A robot vacuum's laser scanner spins inside a clear-to-infrared drum. This piece closes the drum and carries a metal cap. Heights count from the drum's upper edge.
- Drum: polycarbonate, 70.6 mm outside at that edge, wall 1.6 mm. The joint must be permanent and need no screws.
- Cap: aluminium, 76 mm across and 1 mm thick, glued flat on top, its underside no more than 4 mm up.
- The scanner's head turns inside, its top at −3 mm.
- The laser's light passes the drum from −3.5 mm downward and must not be blocked.
- A hand may push on the middle with 50 N without touching the head.
- 60,000 a year.

Welding is the permanent joint without screws, and it wants the same plastic on both sides, so this is polycarbonate too. A groove 1.85 mm wide drops over the drum's wall and centres the piece. The skirt outside it reaches down only 1.8 mm, which leaves the light free, then flares out to 76 mm to support the cap's edge.

The weld is made by ultrasound. A flat floor in the groove would lie on the drum's flat edge, so the melt would have no line to start from and the weld would hold only in patches. The groove's floor therefore has a pointed ridge all round, 0.5 mm high and 0.6 mm wide at its root, on a circle of 69 mm, over the middle of the drum's wall. It melts and becomes the weld. What is squeezed out has room beside the wall, where the groove is 0.25 mm wider. Heights are those after welding, so the ridge is drawn reaching 0.5 mm into the drum.

The plate is 1.6 mm thick with its underside at +0.4 mm, so it has 3.4 mm to the head. Under 50 N it would sag about 3 mm by itself, which is too close. The aluminium cap is some seven times as stiff, and together they sag about 0.4 mm.

It is injection moulded from a sprue in the middle, so the round part fills evenly. The sprue stands in a dimple 0.5 mm deep, where its stub can't lift the cap, and the cap hides it.

CAD program (CadQuery, mm):

```python
"""Turret top. Heights count from the floor under the robot: the drum's upper edge is z = 93."""

import cadquery as cq

DIMPLE = 0.5
DRUM_D = 71
CAP_D = 76
CAP_Z = 96
CAP_T = 1
RIDGE_H = 0.5
RIDGE_W = 0.6


def spun(section):
    """A section of (radius, height) corners, revolved about the Z axis."""
    return cq.Workplane("XZ").polyline(section).close().revolve(360, (0, 0, 0), (0, 1, 0))


def gate_dimple(top):
    return spun([(0, top - DIMPLE), (2, top - DIMPLE), (2 + 4 * DIMPLE, top + DIMPLE), (0, top + DIMPLE)])


r, top = DRUM_D / 2, CAP_Z - CAP_T
# The energy director, over the middle of the drum's wall. It is drawn as moulded, and reaches into the drum until it melts
ridge = [(r - 1 - RIDGE_W / 2, top - 2), (r - 1, top - 2 - RIDGE_H), (r - 1 + RIDGE_W / 2, top - 2)]
roof = spun([
    (0, top - 1.6),
    (r - 3.2, top - 1.6),
    (r - 3.1, top - 3.6),
    (r - 1.9, top - 3.6),
    (r - 1.85, top - 2),
    *ridge,
    (r, top - 2),
    (r + 0.05, top - 3.8),
    (r + 1.2, top - 3.8),
    (CAP_D / 2, top - 1),
    (CAP_D / 2, top),
    (0, top),
])

result = roof.cut(gate_dimple(top))
```
